Holds the fixed end of a spring that presses a motor's pinion into its rack.

Datum: spring axis x = 0; the face on which the spring's screw seats y = 0, with the spring on the -y side; carrier surface z = 0; mm.

- The spring sits on a shoulder screw with a 6 mm shoulder and an M5 thread 9.5 long, parallel to the carrier at z 7.5. The shoulder must seat firmly on this part, because that sets the spring's length.
- Pull: 58 N, constant.
- The carrier is a 10 mm aluminium plate, open from above while this part is fitted. Later the housing's deck lies 39.5 above one of a machine's two carriers.
- The swinging motor seat comes as near as x -17. Behind the seating face there are 30 free.
- When the motor is changed, the spring's screw must come out with a hex key from the -y side; this part stays on the carrier.
- Yearly need: 1600.

With 58 N acting 7.5 above the carrier, the turning moment is 0.44 N m. A plain block copes with that, so I saw it from 6061-T6 flat bar and drill it in a jig: 30 long, 12 deep, 14 high.

The M5 thread runs right through the 12 depth. The screw's 9.5 of thread therefore never bottoms, and its shoulder always seats on the face.

Two M4 screws go down through 4.5 holes, 10 to each side of the spring axis. That leaves 5.25 of metal between them and the cross thread. Two screws also keep the block from turning, which one would not.

At 15 to each side the block stays 2 clear of the swinging seat. The 14 height leaves 4 above the M5 thread.

The model, in build123d:

```python
"""Spring anchor. The origin is at the middle of its depth, on the carrier's surface, so the seating face is at y = -6."""

from dataclasses import dataclass
from math import radians, tan
from build123d import *

DOWN = (0, 0, -1)
FAR = (0, 1, 0)
UNDER_TOP = (Align.CENTER, Align.CENTER, Align.MAX)
PITCH = {3: 0.5, 4: 0.7, 5: 0.8, 6: 1, 8: 1.25}
CLEARANCE = {3: 3.4, 4: 4.5, 5: 5.5, 6: 6.6, 8: 9}
COUNTERBORE = {4: 8, 5: 10, 6: 11}
DRILL_POINT = 118
LEAD_IN = 0.4
REAM_STOCK = 0.2
LUG_H = 14
SPRING_Z = 7.5
ANCHOR_L = 30
ANCHOR_W = 12
ANCHOR_SCREWS = 10


@dataclass
class Holes:
    """Like holes: where they enter, the way they go in, and their full-diameter depth."""

    points: list
    along: tuple
    d: float
    depth: float
    through: bool = True
    pitch: float = 0  # tapped, to depth
    reamed: bool = False
    sink: tuple = ()  # counterbore: diameter, depth

    @property
    def core(self):
        if self.reamed:
            return round((self.d - REAM_STOCK) * 20) / 20  # drills come in steps of 0.05
        return round(self.d - self.pitch, 1) if self.pitch else self.d

    @property
    def drilled(self):
        return self.depth + (0 if self.through else 3 * self.pitch + self.reamed)


def tapped(size, points, along, depth, through=True, pitch=0):
    return Holes(points, along, size, depth, through, pitch or PITCH[size])


def clear(size, points, along, depth, sink=0):
    return Holes(points, along, CLEARANCE[size], depth, sink=(COUNTERBORE[size], sink) if sink else ())


def drill(*patterns):
    """Cuts the holes into the part that is being built."""
    for h in patterns:
        mouths = [Plane(p, z_dir=-Vector(h.along)).location for p in h.points]
        with Locations(*mouths):
            Cylinder(h.d / 2, h.depth, align=UNDER_TOP, mode=Mode.SUBTRACT)
            if h.sink:
                Cylinder(h.sink[0] / 2, h.sink[1], align=UNDER_TOP, mode=Mode.SUBTRACT)
            if h.reamed:
                Cone(h.d / 2, h.d / 2 + LEAD_IN, LEAD_IN, align=UNDER_TOP, mode=Mode.SUBTRACT)
            if not h.through:
                Cylinder(h.core / 2, h.drilled, align=UNDER_TOP, mode=Mode.SUBTRACT)
                with Locations((0, 0, -h.drilled)):
                    Cone(0, h.core / 2, h.core / 2 / tan(radians(DRILL_POINT / 2)), align=UNDER_TOP, mode=Mode.SUBTRACT)


def span(half):
    return -half, half


ANCHOR_HOLES = clear(4, [(x, 0, LUG_H) for x in span(ANCHOR_SCREWS)], DOWN, LUG_H)
ANCHOR_THREAD = tapped(5, [(0, -ANCHOR_W / 2, SPRING_Z)], FAR, ANCHOR_W)

with BuildPart() as anchor:
    with BuildSketch():
        Rectangle(ANCHOR_L, ANCHOR_W)
    extrude(amount=LUG_H)
    drill(ANCHOR_HOLES, ANCHOR_THREAD)

result = anchor.part
```
